- This piece carries 30 A continuously from a crimped cable to a round 4.0 mm pin, inside a solar connector.
- Datum: the housing's step that stops its front end. The hole ahead of the step is 4.2 across.
- The pin's full diameter reaches at least 2 mm behind the step.
- Bore: 5.2 at the step, widening slightly, 15 long. From 26 to 34 behind the step, the room is 9.8 across.
- Eight spring tangs, 1.6 wide, close to 4.95 over flats. Their tips point forward and end 16.4 behind the step. They spring outward, and must catch the contact at any rotation.
- Conductor: 4 or 6 mm² fine strands, hand crimped.
- Resistance: well under 0.25 milliohm.
- Air up to 85 °C, with the full 30 A up to 70 °C.
- Quantity: 1,000,000 a year.

One piece of metal from strand to pin avoids an inner joint. It is 0.4 mm CuCr1Zr strip, stamped, rolled to eight flats and silver plated: the alloy conducts well and is still springy.

Eight leaves run forward from the flats and close to 3.7. The pin lifts each by 0.15, for about 1.9 N a leaf at 350 MPa. Their throat is 0.7 from the front, so the pin reaches it even with the contact lying back. Flared, chamfered tips lead the pin in.

Four barbs, 0.4 high, end 16.0 from the front, which leaves 0.4 play against the tangs. They stand in pairs beside two opposite bends and are short and stiff; the tangs do the springing.

Behind a 2 mm neck of 3.4 mm², open wings with three serrations a side wrap the strands. Their 10.4 mm of inside length goes round 6 mm² of copper.

CAD program (CadQuery, mm):

```python
"""Socket contact, running back along X from its front end at x = 0.

As it lies, with its barbs on the tangs, that end is 0.4 behind the housing's step.
SEAT_X, RING_X, BORE_X and SOCKET_X count from a point on the housing 14.5 behind the step.
"""

from math import cos, radians, sin, tan
import cadquery as cq

NOSE_L = 22.5
BODY_D = 18.8
BORE_D = 5.2
RECESS = 8.0
SEAT_X = 0.5
BORE_X = RECESS - NOSE_L
SIDES, SLIT = 8, 0.02
RING_L = 8.6
TANG_X = 2.4
TANG_L = 4.8
RING_X = SEAT_X + RING_L
SOCKET_R, SOCKET_T, SOCKET_FLAT = 2.075, 0.4, 1.2
LEAF_L, LEAF_BORE = 6.5, 3.7  # each leaf presses on the mating pin of 4.0 with 2 N
FLARE_L, FLARE_RISE, LEAF_CHAMFER = 0.7, 0.06, 0.15  # flared tips with broken edges lead the pin in
CATCH_L, CATCH_W, CATCH_RISE, CATCH_BENDS, END_PLAY = 1.4, 0.75, 0.4, (-2, 2), 0.4  # two pairs of rigid barbs
TUBE_L, NECK_L = 23.5, 2.0
WING_L, WING_H = 6.0, 1.8  # open crimp for 4 and 6 mm2, or 2.5 folded double
SERRATION_W, SERRATION_L, SERRATION_DEPTH = 0.4, 1.4, 0.1
SOCKET_L = TUBE_L + NECK_L + WING_L
SERRATIONS_AT, SERRATION_Z = [SOCKET_L - WING_L * k / 4 for k in (1, 2, 3)], (WING_H - SOCKET_FLAT / 2) / 2
SOCKET_X = BORE_X + END_PLAY  # it lies back, with its barbs on the tangs
CATCH_TIP, LEAF_RISE = RING_X - TANG_X - TANG_L - SOCKET_X, LEAF_BORE / 2 - SOCKET_R
LEAF = [(LEAF_L, 0), (FLARE_L, LEAF_RISE), (0, LEAF_RISE + FLARE_RISE)]
CATCH = [(CATCH_TIP - CATCH_L, 0), (CATCH_TIP, CATCH_RISE)]
UPWARD = (False, True, False)


def round_axis(part, count, places=None):
    """Copies of the part at all or some of so many even places about the X axis."""
    copies = cq.Workplane()
    for k in places or range(count):
        copies.add(part.rotate((0, 0, 0), (1, 0, 0), k * 360 / count))
    return copies


def bend_radius(inside, flat):
    return inside - flat / 2 / tan(radians(180 / SIDES))


def bend_gap(inside, flat, start, end):
    """The room of the bend between the bottom flat and the next."""
    turn = radians(360 / SIDES)
    return (
        cq.Workplane("YZ", origin=(start, flat / 2, bend_radius(inside, flat) - inside))
        .polyline([(0, 0), (0, -inside), (inside * sin(turn), -inside * cos(turn))])
        .close()
        .extrude(end - start)
    )


def tongue(path, inside, thick, width):
    """A narrow length of strip under the axis, through (x, outward rise) points."""
    inner = [(x, -inside - rise) for x, rise in path]
    outer = [(x, -inside - thick - rise) for x, rise in path[::-1]]
    return cq.Workplane("XZ").polyline(inner + outer).close().extrude(width / 2, both=True)


def rounded_prism(radius, flat, start, end):
    """A bar with rounded corners and a flat at the bottom, radius measured to the flats."""
    corner_r = radius / cos(radians(180 / SIDES))
    angles = [radians((k + 0.5) * 360 / SIDES) for k in range(SIDES)]
    return (
        cq.Workplane("YZ", origin=(start, 0, 0))
        .polyline([(corner_r * cos(a), corner_r * sin(a)) for a in angles])
        .close()
        .extrude(end - start)
        .edges("|X")
        .fillet(bend_radius(radius, flat))
    )


def sleeve(inside, thick, flat, length, leaf_path):
    """Rolled strip whose flats run on as leaves; the bend after the top flat is left out as the seam."""
    root = leaf_path[0][0]
    seam, leaf = bend_gap(inside, flat, root, length), tongue(leaf_path, inside, thick, flat)
    return (
        rounded_prism(inside + thick, flat, root, length)
        .cut(rounded_prism(inside, flat, root, length))
        .cut(round_axis(seam, SIDES, [SIDES / 2]))
        .union(round_axis(leaf, SIDES))
    )


def lance(piece, path, flats, inside, thick, width, aside=0):
    """Shears a tongue from each of these flats of the piece, and raises it along path."""
    slot = tongue([(path[0][0], 0), (path[-1][0] + SLIT, 0)], inside, thick, width + 2 * SLIT)
    raised = tongue(path, inside, thick, width)
    return (
        piece
        .cut(round_axis(slot.translate((0, aside, 0)), SIDES, flats))
        .union(round_axis(raised.translate((0, aside, 0)), SIDES, flats))
    )


relief = bend_gap(SOCKET_R, SOCKET_FLAT, CATCH_TIP - CATCH_L, CATCH_TIP + SLIT)
socket = (
    sleeve(SOCKET_R, SOCKET_T, SOCKET_FLAT, SOCKET_L, LEAF)
    .edges()
    .sort(lambda edge: edge.Center().Length)[:SIDES]
    .chamfer(LEAF_CHAMFER)
)

# Behind the tube its five lower flats run on as the neck, and carry the serrated crimp wings
above_neck = cq.Workplane(origin=(TUBE_L, 0, SOCKET_FLAT / 2)).box(SOCKET_L, BODY_D, BORE_D, centered=UPWARD)
wings = (
    cq.Workplane()
    .pushPoints([(TUBE_L + NECK_L, side * (SOCKET_R + SOCKET_T / 2)) for side in (-1, 1)])
    .box(WING_L, SOCKET_T, WING_H, centered=UPWARD)
)
serrations = (
    cq.Workplane(origin=(0, 0, SERRATION_Z))
    .pushPoints([(x, 0) for x in SERRATIONS_AT])
    .box(SERRATION_W, 2 * (SOCKET_R + SERRATION_DEPTH), SERRATION_L)
)
socket = socket.cut(above_neck).union(wings).cut(serrations)

# A barb on each side of a relieved bend
socket = socket.cut(round_axis(relief, SIDES, CATCH_BENDS))
for after, side in enumerate((1, -1)):
    socket = lance(
        socket, CATCH, [k + after for k in CATCH_BENDS],
        SOCKET_R, SOCKET_T, CATCH_W, side * (SOCKET_FLAT - CATCH_W) / 2,
    )

result = socket
```
